Between its arms, a drone's centre frame needs posts that keep two flat plates parallel and tie them together.

- Distance between the plates' inner faces: 48 mm.
- Each plate is 2.5 mm thick, with a 3.4 mm hole on the post's axis. An M3 x 10 screw enters from each side.
- The top plate is taken off for service while the post stays on the lower one.
- A full tank hangs from the lower plate close to the posts. A hard landing can pull one post with about 150 N.
- The frame must stay light, and it works in damp, corrosive spray mist.
- Eight in each craft, 4,000 a year.

Turned from 7 mm 6061-T6 bar, the post needs little more than facing to 48 mm, drilling and tapping. It weighs about 5 g.

The diameter leaves 2 mm of wall round the M3 thread. At that section, 150 N over 31 mm² is 5 MPa, so strength does not decide the size.

An M3 x 10 screw passes 2.5 mm of plate and reaches 7.5 mm into the post. Each end is therefore threaded 9 mm deep, with the drill going 2 mm further for the tap. The two holes stay separate and the middle is solid.

The post is round, with the same thread at both ends, so with both screws set alike it could turn with the top one as that is undone and come loose below. The lower screw is therefore set with high-strength thread lock and the top one with low-strength, which gives way first. If the post still turns, a key in the lower screw's head then holds it. The lower screw needs heat to come out, but taking off the top plate leaves it alone.

Both rims have a 0.4 mm chamfer, which keeps burrs off the faces that set the plates' distance. The post is anodised against the mist.

The part in build123d (millimetres):

```python
"""Frame spacer. High-strength thread lock on its lower screw and low-strength on its top one keep it on the lower plate."""

import math
from build123d import *

LEAD_IN = 0.4
FRAME_GAP = 48
SPACER_D = 7
SPACER_THREAD = 9
CUT = Mode.SUBTRACT


def rod(d, start, end, along="z", at=(0, 0), mode=Mode.ADD):
    """A round boss or hole from start to end along an axis, at the two other coordinates."""
    middle, (a, b) = (start + end) / 2, at
    place, rotation = {"x": ((middle, a, b), (0, 90, 0)), "y": ((a, middle, b), (90, 0, 0)), "z": ((a, b, middle), (0, 0, 0))}[along]
    with Locations(place):
        Cylinder(d / 2, abs(end - start), rotation=rotation, mode=mode)


with BuildPart() as part:
    rod(SPACER_D, 0, FRAME_GAP)
    chamfer(part.edges().filter_by(GeomType.CIRCLE), LEAD_IN)
    for start, end in ((0, SPACER_THREAD), (FRAME_GAP, FRAME_GAP - SPACER_THREAD)):
        rod(3, start, end, mode=CUT)
        rod(2.5, start, end + math.copysign(2, end - start), mode=CUT)

result = part.part
```
